Two toothed sectors in a cradle drive a circuit breaker 45 mm in and out, each through one of these parts on the breaker's side plate; 40,000 a year. The sector has four teeth of module 4, 20° pressure angle and 50 mm pitch radius, the second from the rear cut 2.5 mm short so that the part can leave over it, and is 5 mm wide, starting 1.3 mm off the side plate; measured from its axis with the breaker fully in, the tooth just ahead of the short one points 3.14 mm to the rear where the pitch line passes 50 mm above, and the side plate has M5 threads 64 mm above, at 17 mm ahead and 1 and 19 mm behind. The pair pushes with 1,500 N at most, a sliding rail leaves 10.7 mm beside the side plate, and at the end of its travel the breaker must come free forward.

Travel of 45 mm is 3.6 pitches of 12.57 mm, so four teeth are enough, and a short rack can leave the sector at the end.

If one side had to take the whole 1,500 N at a tooth's tip, a root 9.7 mm thick and 6 mm wide would see about 140 MPa. Strength is no worry, but the teeth slide under load. I blank the part from 16MnCr5, case-harden it 0.6 mm deep and grind both faces flat, since hardening warps a thin plate.

At 6 mm thick it overlaps the sector by 4.7 mm and still leaves room for the screw heads inside the rail. Each tooth is 0.2 mm thinner than nominal, so two racks on one breaker don't bind.

The back is a plain bar, 56 mm long, with three 5.2 mm holes. It is symmetrical through its thickness, so one part serves both sides.

CAD program (CadQuery, mm):

```python
"""Rack, drawn in place with the breaker fully in: X runs to the rear and Y up, and the sector's axis lies at CROSS_SHAFT, not at the origin."""

import math
import cadquery as cq

LINK_T = 6
CROSS_SHAFT = (235, 33)
SECTOR_MODULE = 4
SECTOR_TEETH = 25
SECTOR_R = SECTOR_MODULE * SECTOR_TEETH / 2
RACK_SCREWS = ((218, 97), (236, 97), (254, 97))

pitch, line, lean = math.pi * SECTOR_MODULE, CROSS_SHAFT[1] + SECTOR_R, math.tan(math.radians(20))
teeth = [CROSS_SHAFT[0] + (SECTOR_TEETH / 4 - k - 0.5) * pitch for k in (7, 6, 5, 4)]
flank = ((-1, 1.25), (-1, -1), (1, -1), (1, 1.25))
corners = [
    (y + s * (pitch / 4 - 0.1 + rise * SECTOR_MODULE * lean), line + rise * SECTOR_MODULE)
    for y in teeth
    for s, rise in flank
]
root = corners[0][1]

rack = (
    cq.Workplane("XY")
    .polyline([(208, root), *corners, (264, root), (264, 106), (208, 106)])
    .close()
    .extrude(LINK_T)
)

# tooth roots, then the corners of the bar
rack = rack.edges("|Z").edges(
    cq.selectors.BoxSelector((209, root - 1, -1), (263, root + 1, LINK_T + 1))
).fillet(1)
rack = rack.edges("|Z and <X").edges("<Y").fillet(2)
rack = rack.edges("|Z and >Y").fillet(3)

rack = (
    rack.faces(">Z")
    .workplane(origin=(0, 0, LINK_T))
    .pushPoints(RACK_SCREWS)
    .hole(5.2)
)

result = rack
```
